A fighting robot carries its lithium pack under a plate at the back of the trunk, where it lands when it falls. Something must shield pack, plug and fuse, yet come off quickly. One is needed a year.

Datum: middle of the plate's underside, y rearward, z up.
- Pack: 60 x 30 mm, reaching z = -24, with straps 1 mm thick round it. An 18 mm foam stop needs room at each end, and the leads pass above one of them.
- Plug and fuse stand on the plate up to z = 18 and back to y = 8. Their screwed feet reach y = 14.5, but only up to z = 5.6.
- The plate's rear edge is at y = 17. M3 screws come down through it at x ±58, y 3.
- An alarm 8 mm deep is taped up behind the fuse and above its foot, from z = 6.5 to z = 20.5.
- A fall pushes forward with 115 N at z = -26.
- It goes on from behind, with the pack in place, and one screwdriver frees it.

I make a tray that is open at the front, so it slides on from behind over the strapped pack. It is 1.5 mm 5052-H32, laser cut and bent, 98 mm wide and 26 mm deep inside. That leaves 19 mm beyond each end of the pack for stop and leads, and 2 mm below it for the straps.

The back rises to z = 22, above plug, fuse and alarm, and rests against the plate's rear edge.

Two feet bent outward from the sides carry clinch nuts for the M3 screws, so no loose nut has to be held. A fall at floor level tips the tray with 115 x 26 = 3.0 N m. Its front edge is driven upward, so ahead of the feet the sides reach to within 0.1 mm of the plate and prop themselves on it. About 16 mm ahead of the screws, that prop takes some 187 N in all. Twelve 7 mm holes vent the floor.

The part in OpenSCAD (millimetres):

```openscad
// Battery guard. A tray round the pack and its leads. Its back rises above plug and fuse and takes a backward fall; two screws free it.

$fn = 96;
eps = 0.01;

THIN = 1.5;
CLINCH_HOLE = 4.2;  // for self-clinching M3 nuts
PIVOT_EDGE = 6.5;  // from a clinch nut's centre to the end of its foot
GUARD_SCREW = [58, 124];
BATTERY = [60, 30, 22];
BATTERY_Y = 121;
// inside, from the middle of the battery plate's underside
GUARD_HALF = 49;
GUARD_BACK = 17;
GUARD_DEPTH = 26;
GUARD_RISE = 22;
GUARD_FOOT = 14;
GUARD_VENT = 7;

edge = GUARD_HALF - THIN;
front = -BATTERY[1] / 2;
back = GUARD_BACK - THIN;
lip = edge - THIN;
side_back = back - THIN;
side_height = GUARD_DEPTH - 3 * THIN;
middle = (front + side_back) / 2;
top = GUARD_DEPTH - THIN + GUARD_RISE;

half = (side_back - front) / 2;
foot = middle + BATTERY_Y - GUARD_SCREW[1];
notch = foot + GUARD_FOOT / 2;
lug = GUARD_DEPTH - THIN - 0.1;  // ahead of its foot each side props itself on the plate
reach = GUARD_SCREW[0] - GUARD_HALF - 2 * THIN;

function xy(p) = [p[0], p[1]];
function unit(v) = v / norm(v);

// The arc of radius r that rounds corner p between its neighbours a and b.
function arc(a, p, b, r) =
    let (
        u = unit(a - p),
        v = unit(b - p),
        h = acos(u * v) / 2,
        m = unit(u + v),
        c = p + m * r / sin(h),
        mid = atan2(-m[1], -m[0]),
        sweep = (180 - 2 * h) * sign(cross(-u, v)),
        n = ceil($fn * abs(sweep) / 360)
    )
    [for (i = [0 : n])
        let (w = mid + sweep * (i / n - 0.5))
        c + r * [cos(w), sin(w)]];

// A polygon; a third number rounds that corner.
module outline(points) {
    n = len(points);
    polygon([for (i = [0 : n - 1])
        let (p = points[i])
        each len(p) == 3
            ? arc(xy(points[(i + n - 1) % n]), xy(p), xy(points[(i + 1) % n]), p[2])
            : [p]]);
}

// The right half of an outline, followed by its mirror image.
function both_sides(points) = concat(
    points,
    [for (i = [len(points) - 1 : -1 : 0])
        let (p = points[i])
        len(p) == 3 ? [-p[0], p[1], p[2]] : [-p[0], p[1]]]
);

// A bend along x at the edge y = 0 of a sheet that lies on z = 0, up or down (angle 90 or -90).
// Its children stand on the flange's plane: x along the bend, y away from it.
module fold(width, angle = 90, t = THIN) {
    up = angle > 0;
    centre = up ? 2 * t : -t;
    translate([0, 0, centre])
        mirror([0, 0, up ? 0 : 1])
            rotate([90, 0, 90])
                linear_extrude(width, center = true) {
                    intersection() {
                        difference() {
                            circle(2 * t);
                            circle(t);
                        }
                        translate([0, -2 * t]) square(2 * t);
                    }
                    // into the sheets at both ends
                    translate([-eps, -2 * t]) square([eps, t]);
                    translate([t, 0]) square([t, eps]);
                }
    translate([0, up ? 2 * t : t, centre])
        rotate([angle, 0, 0])
            children();
}

// A plain flange with round corners.
module flange(width, length, r = 2) {
    outline(both_sides([[width / 2, 0], [width / 2, length, r]]));
}

module floor_plate() {
    linear_extrude(THIN)
        difference() {
            outline(both_sides([[edge, front], [edge, side_back], [lip, back]]));
            for (i = [-2.5 : 2.5], j = [-0.5, 0.5])
                translate([i * (GUARD_VENT + 3), j * (GUARD_VENT + 4)])
                    circle(d = GUARD_VENT);
        }
}

module side_plate() {
    linear_extrude(THIN)
        outline([
            [-half, 0],
            [half, 0],
            [half, lug, 2],
            [notch + THIN, lug, 1],
            [notch + THIN, side_height - THIN, 0.7],
            [notch, side_height - THIN, 0.7],
            [notch, side_height],
            [-half, side_height, 1]
        ]);
}

module foot_plate() {
    linear_extrude(THIN)
        difference() {
            flange(GUARD_FOOT, reach + PIVOT_EDGE, 5);
            translate([0, reach]) circle(d = CLINCH_HOLE);
        }
}

module back_plate() {
    linear_extrude(THIN)
        outline(both_sides([[lip, 0], [lip, GUARD_DEPTH + 1, 6], [22, top, 10]]));
}

module guard() {
    translate([0, 0, -GUARD_DEPTH - THIN]) {
        floor_plate();

        for (m = [0, 1])
            mirror([m, 0, 0])
                translate([edge, middle, 0])
                    rotate(-90)
                        fold(side_back - front) {
                            union() {
                                side_plate();
                                translate([foot, side_height, 0])
                                    fold(GUARD_FOOT, -90)
                                        foot_plate();
                            }
                        }

        translate([0, back, 0])
            fold(2 * lip)
                back_plate();
    }
}

guard();
```
